This part carries one coil of a reactor and insulates it from the iron limb inside. Datum: the limb's axis at the coil's mid-height.

- Limb 34.5 mm wide and 64 mm deep. Steel plates 32 mm wide run along its front and rear, 68 mm over their outer faces.
- Height between boards at top and bottom: 105.1 mm, in some units 0.3 mm less. The part must never fill it. The boards are 71 mm deep.
- Winding: 97.6 mm high, opening 40 x 90 mm, outside 61 x 111 mm. Next coil at 70 mm.
- Air ducts 8 mm deep at front and rear, held open by two sticks each, 5 mm wide, at ±7 mm. Air must enter and leave.
- One lead, 5.6 mm wide and sleeved to about 9, rises at the front centre.
- A thermal switch 8 x 4 x 20 mm, centred 27 mm up in the front duct, must press on the winding.
- At least 1.5 mm of solid insulation; 130 °C; flame-retardant. 30,000 a year.

The shape is intricate, insulating and needed in large numbers, so it is moulded in PBT-GF30 V0. The mould's halves form bore and flange faces; two slides form the winding space. Draft is 0.6°.

**Bore:** 35.6 x 69.2 mm at mid-height, opening towards both ends. Round it the former is 40 x 74 mm. Walls are 2.2 to 2.4 mm at the middle and still about 1.6 mm at the ends.

**Height:** 104.5 mm, which leaves 0.6 mm of play, and 0.3 mm in the lowest units. Flanges 2.5 mm thick leave 99.5 mm for the winding.

**Flanges:** 62 x 117 mm overall, just over the winding's outline, and 8 mm from the next bobbin. A 16 mm slot at front and rear passes the lead, and with two 7 mm vents beside it opens the duct. Ribs 2 mm high stiffen the fingers between the slots and clear the boards by 1 mm.

**Seats:** a small rib 8.8 mm wide fits between the sticks, spaces them and backs the switch. It is repeated at the rear and below, so the part fits either way up.

The part in CadQuery (millimetres):

```python
"""Bobbin."""

from math import radians, tan
import cadquery as cq

STACK = 65
BLOCKS = 3
BLOCK = 34.5
SPACER_T, GLUE = 0.8, 0.05  # the top spacers are picked from 0.5 to 1.2 to trim the inductance
GAP = SPACER_T + 2 * GLUE  # four in a limb
WINDOW = BLOCKS * BLOCK + (BLOCKS + 1) * GAP
BARRIER_T = 1
TIE_T = 1.5
CLAMP_IN = STACK / 2 + TIE_T
DRAFT = 0.6
BOBBIN_H = WINDOW - 2 * BARRIER_T - 0.6  # trapped between the barriers, but short enough never to hold a gap open
BORE_W, BORE_D, BORE_R = BLOCK + 1.1, 2 * CLAMP_IN + 1.2, 1
FORMER_W, FORMER_D, FORMER_R = 40, 74, 3
FLANGE_W, FLANGE_D, FLANGE_T, FLANGE_R = 62, 117, 2.5, 4
LEAD_SLOT, VENT_W, VENT_X, SLOT_ROOT = 16, 7, 15, 38.75
FINGER_END = 53
RIB_T, RIB_H = 1.5, 2
SEAT_Z = 27  # ribs on the former keep the duct sticks apart, and one presses the thermal switch to the winding
STICK_W = 5
STICK_D = 8
STICK_X = 7
EYE_D = FORMER_D + 2 * STICK_D
SWITCH_T = 4

slope, half = tan(radians(DRAFT)), BOBBIN_H / 2

# Its inner face is drafted toward both sides
edge_z = half - FLANGE_T + slope * FLANGE_W / 2
bobbin = (
    cq.Workplane("XZ")
    .polyline([
        (0, half - FLANGE_T),
        (FLANGE_W / 2, edge_z),
        (FLANGE_W / 2, half),
        (-FLANGE_W / 2, half),
        (-FLANGE_W / 2, edge_z),
    ])
    .close()
    .extrude(FLANGE_D / 2, both=True)
    .edges("|Z")
    .fillet(FLANGE_R)
)

# Flange: a slot for the lead and two vents at each end
ends = [(0, -FLANGE_D / 2), (0, FLANGE_D / 2)]
inner = cq.Workplane("XY", origin=(0, 0, half - FLANGE_T))
finger_gap = inner.pushPoints(ends).rect(2 * VENT_X, FLANGE_D - 2 * FINGER_END).extrude(FLANGE_T)
lead_slots = (
    inner.pushPoints(ends)
    .rect(LEAD_SLOT, FLANGE_D - 2 * SLOT_ROOT)
    .extrude(FLANGE_T)
    .edges("|Z")
    .fillet(1)
)
vents = (
    inner.rarray(2 * VENT_X, FLANGE_D, 2, 2)
    .rect(VENT_W, FLANGE_D - 2 * SLOT_ROOT)
    .extrude(FLANGE_T)
    .edges("|Z")
    .fillet(1)
)
bobbin = bobbin.cut(finger_gap).cut(lead_slots).cut(vents)

# Ribs beside the yoke and along the fingers
rib_y, finger_x = SLOT_ROOT - RIB_T, (LEAD_SLOT / 2 + VENT_X - VENT_W / 2) / 2
outer = cq.Workplane("XY", origin=(0, 0, half))
ribs = outer.pushPoints([(0, -rib_y), (0, rib_y)]).rect(FLANGE_W - 1, RIB_T).extrude(RIB_H)
for x, end in ((finger_x, FINGER_END - 1), (VENT_X + VENT_W / 2 + RIB_T, FLANGE_D / 2 - 2)):
    ribs = ribs.union(
        outer.rarray(2 * x, end + rib_y, 2, 2).rect(RIB_T, end - rib_y).extrude(RIB_H)
    )
bobbin = bobbin.union(ribs)

# Former, crowned front and rear for draft
w, d = FORMER_W / 2, FORMER_D / 2
side = d - w * slope
former = (
    cq.Workplane("XY")
    .polyline([(w, side), (0, d), (-w, side), (-w, -side), (0, -d), (w, -side)])
    .close()
    .extrude(half)
    .edges("|Z and (<X or >X)")
    .fillet(FORMER_R)
)
bobbin = bobbin.union(former)

# Seat between the duct sticks, front and rear
seat = (
    cq.Workplane("XY", origin=(0, 0, SEAT_Z))
    .box(2 * STICK_X - STICK_W - 0.2, EYE_D - 2 * SWITCH_T, RIB_T)
    .edges("|Z")
    .fillet(1)
)
bobbin = bobbin.union(seat)

bore = (
    cq.Workplane("XY")
    .placeSketch(cq.Sketch().rect(BORE_W, BORE_D).vertices().fillet(BORE_R))
    .extrude(half, taper=-DRAFT)
)
bobbin = bobbin.cut(bore)

result = bobbin.mirror("XY", union=True)
```
